Right-hand wall of a compressor cabinet, 800 a year. It closes the machine room and, in front of that, the electrical box. The workshop is dusty, and people work alongside.

Measure back from the cabinet's front plane and up from the deck, in mm.

- **Deck:** M5 threads 250, 400 and 550 back, 15 inside the outer face.
- **Roof:** rests on the wall at 655 up. Its 4.2 tapping screws come from below, 250 and 550 back, 14 inside.
- **Electrical box:** back wall at 200; tapping screws 185 back, 40 and 640 up.
- **Rear panel:** outer face at 620, edges folded 25 forward, inside this wall; tapping screws 607 back, 70 and 585 up.
- **Door:** shuts on 10 wide foam tape, 27 back. Its lock's cam grips behind this wall's front edge, 28 back and 325 up, and reaches to 6 inside the outer face.
- **Mains cable:** M25 gland, 150 back, 622 up.
- **Sound foam:** 240 x 595, glued inside.

Deck, roof, electrical box, rear panel and door meet this wall, and most of its shape comes from giving each a seat. It is 1 mm DC01, laser-cut, folded and powder-coated. At 800 a year, press tools for so large a sheet would weigh on the price.

- **Front edge:** folded in by 18 mm, as a jamb with room for the door's 10 mm tape. The lock's cam overlaps it by 12 mm.
- **Top and bottom:** 25 mm flanges carry the roof and take the deck's bolts. They also stiffen the sheet, which carries sound foam inside. They start 2 mm behind the electrical box and end 2 mm short of the rear panel's folded edge, so neither fouls them.
- **Rear edge:** left flat, so that the rear panel slips inside it.

The roof's screws pass up through the top flange, so their heads are inside the cabinet. Holes are 5.5 mm for M5, 4.8 mm for the tapping screws and 25.5 mm for the gland.

The wall also closes the electrical box, from 27 to 202 back, where it has no flanges. Cut off level with the flanges' bends, sheet and jamb would stop 2 mm short of deck and roof there, and both slits would let dust in to the mains. So sheet and jamb run 1.8 mm further, at top and bottom, with a 1 mm relief cut beside each flange. The last 0.2 mm leaves the flanges to bear on deck and roof; a bead of sealant closes it, and the relief cuts too.

The model, in build123d:

```python
"""Right panel. Origin on the deck, at the cabinet's left face and half its depth; z is up, and the front plane lies at y = -310."""

from build123d import *

X, Y, Z = Vector(1, 0, 0), Vector(0, 1, 0), Vector(0, 0, 1)


def on(point, z_dir=Z, x_dir=None):
    """The place at a point whose z axis runs along z_dir."""
    z_dir = Vector(z_dir).normalized()
    x_dir = x_dir if x_dir is not None else Y if abs(z_dir.X) > 0.5 else X
    return Plane(Vector(point), x_dir, z_dir).location


def spaced(count, pitch):
    return [pitch * (k - (count - 1) / 2) for k in range(count)]


HALF = 310
CAB_W = 785
WALL_H = 655
PANEL_T = 1
BAFFLE_T = 1.5
LIP = 25
INNER = 283  # from half depth to the wall's front edge, and to the rear ends of its flanges
BOX_X = 590
BOX_BACK = -110
BAFFLE_X = 190
JAMB_W = 18
EDGE_PLAY = 0.2  # from sheet and jamb to deck and roof, in front of the flanges
RELIEF_W = 1  # the cut beside each flange
CLEAR = 4.8
SIDE_T = 2
COOLER_SCREWS = (192, 380)
COOLER_X = 107.5
RAIL_SCREWS = 110
SUPPLY_AT = (-160, 622)
INTERLOCK_AT = (730, -267, WALL_H - PANEL_T - 17)
INTERLOCK_SIZE = (22, 34, 26)
INTERLOCK_SCREWS = 34
TRANSFORMER_AT = (705, -240)
TRANSFORMER_SCREWS = (64, 64)
DRYER_W = 350
DRYER_D = 500
GRILLE_X = 160
GRILLE_Z = 126
CONSOLE_Z = (281, 420)
DISPLAY_AT = (115, 370)
COIL_FINS = 127
COIL_FIN_PITCH = 2
COIL_FIN_T = 0.2
COIL_W = (COIL_FINS - 1) * COIL_FIN_PITCH + COIL_FIN_T
END_PLATE_H = 250
SHROUD_Y = 70
COIL_SCREW, SHROUD_SCREW_Y, SHROUD_SCREWS, DRYER_FAN_Y, DRYER_FAN_SCREWS = (12, 56), SHROUD_Y - 13, 190, 125, 104
HANGER_X = 297.5
HANGER_Z = 214
SHELF_Z = END_PLATE_H + 2 * PANEL_T
BLOCK_X = 205
BLOCK_Y = 35
FUSE_X = 85
FUSE_SCREWS = 26
WALL_BOLTS = {
    "left foot": [(15, y, PANEL_T) for y in (-230, -60, 170)],
    "right foot": [(CAB_W - 15, y, PANEL_T) for y in (-60, 90, 240)],
    "baffle foot": [(BAFFLE_X + 16, y, BAFFLE_T) for y in (-260, -120, 260)],
    "box foot": [(BOX_X + 15, y, PANEL_T) for y in (-255, -185)],
    "transformer foot": [(TRANSFORMER_AT[0] + sx * TRANSFORMER_SCREWS[0] / 2, TRANSFORMER_AT[1] + sy * TRANSFORMER_SCREWS[1] / 2, 2) for sx in (-1, 1) for sy in (-1, 1)],
}
SCREW_Z, SCREW_EDGE = (70, 585), 13
CABINET_SCREWS = {
    "box side": (X, [(CAB_W, BOX_BACK - 15, z) for z in (40, 640)]),
    "rear left": (-X, [(0, HALF - SCREW_EDGE, z) for z in SCREW_Z]),
    "rear right": (X, [(CAB_W, HALF - SCREW_EDGE, z) for z in SCREW_Z]),
    "cooler left": (Z, [(COOLER_X - COOLER_SCREWS[0] / 2, s * COOLER_SCREWS[1] / 2, WALL_H + SIDE_T) for s in (-1, 1)]),
    "cooler right": (Z, [(COOLER_X + COOLER_SCREWS[0] / 2, s * COOLER_SCREWS[1] / 2, WALL_H + SIDE_T) for s in (-1, 1)]),
    "interlock": (-Z, [(INTERLOCK_AT[0] + x, INTERLOCK_AT[1] + INTERLOCK_SIZE[2] / 2, WALL_H - PANEL_T - 2) for x in (-INTERLOCK_SCREWS / 2, INTERLOCK_SCREWS / 2)]),
    "roof right": (-Z, [(CAB_W - 14, y, WALL_H - PANEL_T) for y in (-60, 240)]),
    "roof left": (-Z, [(BAFFLE_X + 16, y, WALL_H - BAFFLE_T) for y in (-255, 255)]),
}
DRYER_SCREWS = {
    "cover left": (-X, [(0, y, z) for y in (14, DRYER_D - 13) for z in (28, 330)]),
    "cover right": (X, [(DRYER_W, y, z) for y in (14, DRYER_D - 13) for z in (28, 330)]),
    "console": (-Y, [(DISPLAY_AT[0] + 3, 0, CONSOLE_Z[1] - 11)]),
    "drain bracket": (Y, [(HANGER_X + x, DRYER_D, HANGER_Z) for x in spaced(2, 57)]),
    "coil foot": (Z, [(GRILLE_X + s * (COIL_W / 2 + COIL_SCREW[0]), COIL_SCREW[1], 2 * PANEL_T) for s in (-1, 1)]),
    "coil top": (Z, [(GRILLE_X + s * (COIL_W / 2 + COIL_SCREW[0]), COIL_SCREW[1], SHELF_Z) for s in (-1, 1)]),
    "shroud left": (-X, [(GRILLE_X - COIL_W / 2 - 2 * PANEL_T, SHROUD_SCREW_Y, GRILLE_Z + z) for z in spaced(2, SHROUD_SCREWS)]),
    "shroud right": (X, [(GRILLE_X + COIL_W / 2 + 2 * PANEL_T, SHROUD_SCREW_Y, GRILLE_Z + z) for z in spaced(2, SHROUD_SCREWS)]),
    "block": (Z, [(BLOCK_X + x, BLOCK_Y, SHELF_Z + 1) for x in spaced(2, RAIL_SCREWS)]),
    "fuse": (Z, [(FUSE_X + x, BLOCK_Y, SHELF_Z + 2) for x in spaced(2, FUSE_SCREWS)]),
    "fan foot": (Z, [(GRILLE_X + x, DRYER_FAN_Y, PANEL_T + 2) for x in spaced(2, DRYER_FAN_SCREWS)]),
}


def block(x0, x1, y0, y1, z0, z1, mode=Mode.ADD):
    add(Solid.make_box(x1 - x0, y1 - y0, z1 - z0, Plane((x0, y0, z0))), mode=mode)


def boss(d, points, way, length, mode=Mode.ADD):
    add([Solid.make_cylinder(d / 2, length, Plane(on(p, way))) for p in points], mode=mode)


def bore(d, points, way, depth):
    """Through holes, or blind ones with a flat floor."""
    boss(d, points, way, depth, Mode.SUBTRACT)


def flange(a, b, out, up, t, leg, wings=(0, 0)):
    """A square bend of inside radius t round the outside corner a-b. The sheet arrives along out and leaves along up; wings lengthen the leg past a and b."""
    a, b = Vector(a), Vector(b)
    along, length = (b - a).normalized(), (b - a).length
    with BuildSketch(Plane(a, out, out.cross(up))) as bend:
        with Locations((-2 * t, 2 * t)):
            Circle(2 * t)
            Circle(t, mode=Mode.SUBTRACT)
            Rectangle(2 * t, 2 * t, align=(Align.MIN, Align.MAX), mode=Mode.INTERSECT)
    extrude(bend.sketch, length, dir=along)
    with BuildSketch(Plane(a - along * wings[0] + up * 2 * t, out, out.cross(up))) as flat:
        Rectangle(t, leg - 2 * t, align=(Align.MAX, Align.MIN))
    extrude(flat.sketch, length + sum(wings), dir=along)


def tray(low, high, up, t, legs, closed=False):
    """A sheet whose outer face spans low to high, with flanges folded toward up.
    legs: {"+x": leg, or (leg, from, to) if it is shorter than its edge}; closed: the flanges meet at the corners."""
    axes = dict(zip("xyz", (X, Y, Z)))
    normal = next(n for n in axes if abs(axes[n].dot(up)) > 0.5)
    outer = {n: (low[k], high[k]) for k, n in enumerate(axes)}
    flat = {n: (a + 2 * t * ("-" + n in legs), b - 2 * t * ("+" + n in legs)) for n, (a, b) in outer.items()}
    flat[normal] = sorted((outer[normal][0], outer[normal][0] + t * up.dot(axes[normal])))
    block(*flat["x"], *flat["y"], *flat["z"])
    for (sign, side), leg in legs.items():
        edge = next(n for n in axes if n not in (side, normal))
        leg, start, end = leg if isinstance(leg, tuple) else (leg, *flat[edge])
        corner = axes[normal] * outer[normal][0] + axes[side] * outer[side][sign == "+"]
        wings = [(t - 0.2) * (closed and s + edge in legs) for s in "-+"]
        flange(corner + axes[edge] * start, corner + axes[edge] * end, axes[side] * (1 if sign == "+" else -1), up, t, leg, wings)


def screw_holes(d, *uses, shift=(0, 0, 0)):
    for use in uses:
        head, points = {**CABINET_SCREWS, **DRYER_SCREWS}[use]
        bore(d, [Vector(p) + Vector(shift) for p in points], -head, 8)


with BuildPart() as p:
    tray((CAB_W, -INNER, 0), (CAB_W, HALF, WALL_H), -X, PANEL_T, {"-y": (JAMB_W, EDGE_PLAY, WALL_H - EDGE_PLAY), "-z": (LIP, BOX_BACK + 2, INNER), "+z": (LIP, BOX_BACK + 2, INNER)})
    for low, high in ((EDGE_PLAY, 2 * PANEL_T), (WALL_H - 2 * PANEL_T, WALL_H - EDGE_PLAY)):  # the sheet runs on beside the electrical box, to keep dust out
        block(CAB_W - PANEL_T, CAB_W, 2 * PANEL_T - INNER, BOX_BACK + 2 - RELIEF_W, low, high)
    bore(5.5, WALL_BOLTS["right foot"], -Z, PANEL_T)
    screw_holes(CLEAR, "rear right", "box side", "roof right")
    bore(25.5, [(CAB_W, *SUPPLY_AT)], -X, PANEL_T)

result = p.part
```
